I need the gearbox housing that tilts a fire nozzle. Datum: the flat pad it bolts to, where the 20 mm tilt shaft comes out square.

On the shaft sit a worm wheel, 66.7 across and centred 28 mm up, and a cam that ends at 50. A cover with a 68 mm spigot, 8 long, seats at 58 and carries the shaft's outer end in a bush. The worm's axis is 45.1 mm from the shaft and 28 up. Its motor face lies 66 mm to one side of the shaft: spigot 42, four M5 on 50 x 60. From that face, a 42 x 12 bearing starts at 3.5 mm, a 32 x 9 one at 102, and a 22 x 5 seal ends at 118. The pad has two M8 threads on the worm's side, 86 mm out from the shaft and 14 to each side. It is 48 wide, and the casting beside it lies 10 lower, which leaves room for the motor's flange. A switch with an M8 thread feels the cam at 44.5, 100 degrees round from the screws' side and away from the motor.

Peak torque 184 N m; outdoors, wet. 200 a year.

A round wheel room, a crosswise worm barrel and a foot run into each other here. Milled from solid, most of the block would become chips, so I investment cast it in A356 and machine only the seats, faces and wheel room.

The room is 68 mm in an 82 mm body, so the wall is 7. Its 12 mm floor has a 23 mm hole that clears the shaft. The worm's barrel is 54 across and 118 long, which leaves 6 mm round the larger bearing. Its bores step down from the motor's end, so both bearings and the worm go in from there, and only the seal from the far end.

An ear, 10 thick, reaches 99 mm out to the two screws. They stand 87 mm from the shaft, so the peak torque loads them with 184 / 0.087 = 2.1 kN together. The switch's M8 thread and one for a grease nipple go into the round wall. The switch's 13 mm hexagon sits on a cast boss, 16 across and faced flat 41 mm from the shaft's axis. On the bare round wall, gaps of 0.5 mm would stay at its sides, so it could rock and let water in. Powder coat keeps the weather off.

The part in FreeCAD (millimetres):

```python
"""Tilt housing."""

import math
import FreeCAD as App
import Part
from FreeCAD import Vector

PAD_X = 88
TILT_WORM_X = 116
TRUNNION_D = 20
EAR = (86, 14)
MODULE = 2.5
WORM_D = 30
TILT_TEETH = 24
WORM_MESH = 66
HELIX = math.degrees(math.asin(MODULE / WORM_D))
TILT_CENTRES = round((MODULE * TILT_TEETH / math.cos(math.radians(HELIX)) + WORM_D) / 2, 1)
MOTOR_FLANGE, MOTOR_SCREWS = (33, 38), [(a, b) for a in (-25, 25) for b in (-30, 30)]


def sin(degrees):
    return math.sin(math.radians(degrees))


def cos(degrees):
    return math.cos(math.radians(degrees))


def rounded_plate(size, t, r, corner):
    """A box of thickness t with its four edges through the thickness rounded."""
    box = Part.makeBox(*size, corner)
    return box.makeFillet(r, [e for e in box.Edges if abs(e.Length - t) < 1e-6])


def holes(points, d, depth, direction=Vector(0, 0, -1)):
    """Holes that go into a face. Those of a thread's size are tapped."""
    return [Part.makeCylinder(d / 2, depth, p, direction) for p in points]


def radial(angle, r, z):
    """The point on a round piece and the direction out of it."""
    return Vector(r * cos(angle), r * sin(angle), z), Vector(cos(angle), sin(angle), 0)


TILT_WORM = Vector(TILT_CENTRES, -WORM_MESH, TILT_WORM_X - PAD_X)  # the motor's face
WORM_AXIS = Vector(0, 1, 0)
BARREL_D, BARREL_L = 54, 118
MOTOR_SPIGOT, WORM_SHIM_T = 3, 0.5  # the shim under the motor's spigot is peeled until the worm has 0.06 to 0.11 of end play
WORM_BEARING_Z = MOTOR_SPIGOT + WORM_SHIM_T
WORM_BORES = (42, WORM_BEARING_Z + 12.8), (38, 100), (32, 111), (22, BARREL_L)  # diameter and depth


def motor_flange():
    a, b = MOTOR_FLANGE
    return rounded_plate((2 * b, 10, 2 * a), 10, 7, TILT_WORM - Vector(b, 0, a))


def worm_bores():
    """Seats for 7004 and 7002, which take the thrust one way each, the room of the worm, and the motor's threads."""
    bores = [Part.makeCylinder(d / 2, depth, TILT_WORM, WORM_AXIS) for d, depth in WORM_BORES]
    return bores + holes([TILT_WORM + Vector(b, 0, a) for a, b in MOTOR_SCREWS], 5, 16, WORM_AXIS)


EAR_SCREWS = [(EAR[0], -EAR[1]), (EAR[0], EAR[1])]
TILT_FLOOR, TILT_DEPTH, TILT_D, TILT_ROOM, TILT_EAR = 12, 58, 82, 68, (EAR[0] + 13, 25, 10)
TILT_NIPPLE, NIPPLE_OUT = radial(235, TILT_D / 2, TILT_WORM.z)
SWITCH_ANGLE = 100
SWITCH_BOSS_D = 16
TILT_SWITCH, SWITCH_OUT = radial(SWITCH_ANGLE, TILT_D / 2 + 0.02, 44.5)  # the switch's flat seat, which just clears the round wall


def tilt_housing_body():
    """The casting without its core."""
    length, half_width, t = TILT_EAR
    body = Part.makeCylinder(TILT_D / 2, TILT_DEPTH)
    for piece in (
        rounded_plate((length, 2 * half_width, t), t, 8, Vector(0, -half_width, 0)),
        Part.makeBox(BARREL_D, 50, TILT_WORM.z, Vector(TILT_CENTRES - BARREL_D / 2, -25, 0)),
        Part.makeCylinder(BARREL_D / 2, BARREL_L, TILT_WORM, WORM_AXIS),
        motor_flange(),
        Part.makeCylinder(SWITCH_BOSS_D / 2, 4, TILT_SWITCH - SWITCH_OUT * 4, SWITCH_OUT),
    ):
        body = body.fuse(piece).removeSplitter()
    return body


cuts = holes([Vector(0, 0, TILT_DEPTH)], TILT_ROOM, TILT_DEPTH - TILT_FLOOR)
cuts += holes([Vector(0, 0, TILT_DEPTH)], TRUNNION_D + 3, TILT_DEPTH)
cuts += holes([Vector(x, y, TILT_EAR[2]) for x, y in EAR_SCREWS], 9, TILT_EAR[2])
cuts += worm_bores()
cuts += holes([TILT_NIPPLE], 6, 10, NIPPLE_OUT * -1)
cuts += holes([TILT_SWITCH], 8, 10, SWITCH_OUT * -1)

housing = tilt_housing_body()
for tool in cuts:
    housing = housing.cut(tool)

result = housing.removeSplitter()
Part.show(result)
```
